A ring of light runs round a serving robot's waist, with an LED strip shining outward from inside it. This part passes the light at a front corner. x is measured from the robot's centre line, y to the rear from its wheel axle.
- Outer face flush with the body: corner radius 18 mm, running into the side at x = 235. The front is bowed to a radius of 1400 mm, foremost at y = -265 on the centre line; a 5 mm flat, tangent to the bow, leads into the corner.
- Neighbouring pieces of the ring end at x = 219 on the front and y = -219 on the side. Clear sealant fills the joints.
- It stands on a flat deck; foam presses on it from 14 mm above.
- The LED strip's face is 8.5 mm inside the outer face along the side, and turns the corner on a 16 mm radius.
- The light should look even, not as separate dots.
- It carries no load but the foam; wiped daily.
- 600 a year, half for each side of the robot.

Even light calls for a clear body with a matt surface, so the piece is clear acrylic rubbed satin. It is 8 mm from outer to inner face, which leaves 0.5 mm to the LED strip along the side and more round the bend, where the strip turns on a wider curve.

The outline is the same at every height, so it is laser cut from 18 mm plate and then milled to 14 mm. That avoids a mould or a hot bend, and holds the height that the foam depends on. The laser leaves stress in the cut edges, which here are the faces that get wiped, and a cleaner with alcohol would craze them. So the finished piece is annealed at 80 °C for five hours and cooled slowly. The outer radius is 18 and the inner 10, which keeps the wall at 8 mm through the corner.

Each end stops 0.5 mm short of its neighbour to leave room for sealant. On the side it runs about 10 mm straight past the bend, so that joint lies on a flat face. Top and bottom are alike, so turning the piece over makes it fit the other corner, and one drawing serves both.

CAD program (FreeCAD, mm):

```python
"""Corner guide."""

import math

import FreeCAD as App
import Part
from FreeCAD import Vector

HALF_W = 235
FRONT = -265
BOW_R, CORNER_R = 1400, 18
LAND = 5  # flat between the corner and the bow
GUIDE_H = 14
SEAM = 0.5
GUIDE_JOINT = (219, -219)  # where the neighbouring pieces end: x on the front, y on the side
GUIDE_W = 8
BOW_Y, CORNER_X = FRONT + BOW_R, HALF_W - CORNER_R
BOW_ANGLE = math.asin(CORNER_X / math.hypot(BOW_R - CORNER_R, LAND)) - math.atan2(LAND, BOW_R - CORNER_R)
CORNER_Y = BOW_Y - (BOW_R - CORNER_R) * math.cos(BOW_ANGLE) + LAND * math.sin(BOW_ANGLE)


def corner_point(inset, angle):
    """Point on the round front corner, on a line inside the plan."""
    r = CORNER_R - inset
    return Vector(CORNER_X + r * math.cos(angle), CORNER_Y + r * math.sin(angle), 0)


x0 = GUIDE_JOINT[0] + SEAM
y1 = GUIDE_JOINT[1] - SEAM

# The outside takes in a sliver of the flat; the inside ends on the round corner
outer_angle = BOW_ANGLE - math.pi / 2
inner_angle = -math.acos((x0 - CORNER_X) / (CORNER_R - GUIDE_W))

outer_start = corner_point(0, outer_angle)
outer_end = corner_point(0, 0)
inner_start = corner_point(GUIDE_W, inner_angle)
inner_end = corner_point(GUIDE_W, 0)

front = Vector(x0, outer_start.y - (outer_start.x - x0) * math.tan(BOW_ANGLE), 0)
side_outer = Vector(HALF_W, y1, 0)
side_inner = Vector(HALF_W - GUIDE_W, y1, 0)

outline = Part.Wire([
    Part.LineSegment(front, outer_start).toShape(),
    Part.Arc(outer_start, corner_point(0, outer_angle / 2), outer_end).toShape(),
    Part.LineSegment(outer_end, side_outer).toShape(),
    Part.LineSegment(side_outer, side_inner).toShape(),
    Part.LineSegment(side_inner, inner_end).toShape(),
    Part.Arc(inner_end, corner_point(GUIDE_W, inner_angle / 2), inner_start).toShape(),
    Part.LineSegment(inner_start, front).toShape(),
])
band = Part.Face(outline).extrude(Vector(0, 0, GUIDE_H))

result = band
Part.show(result)
```
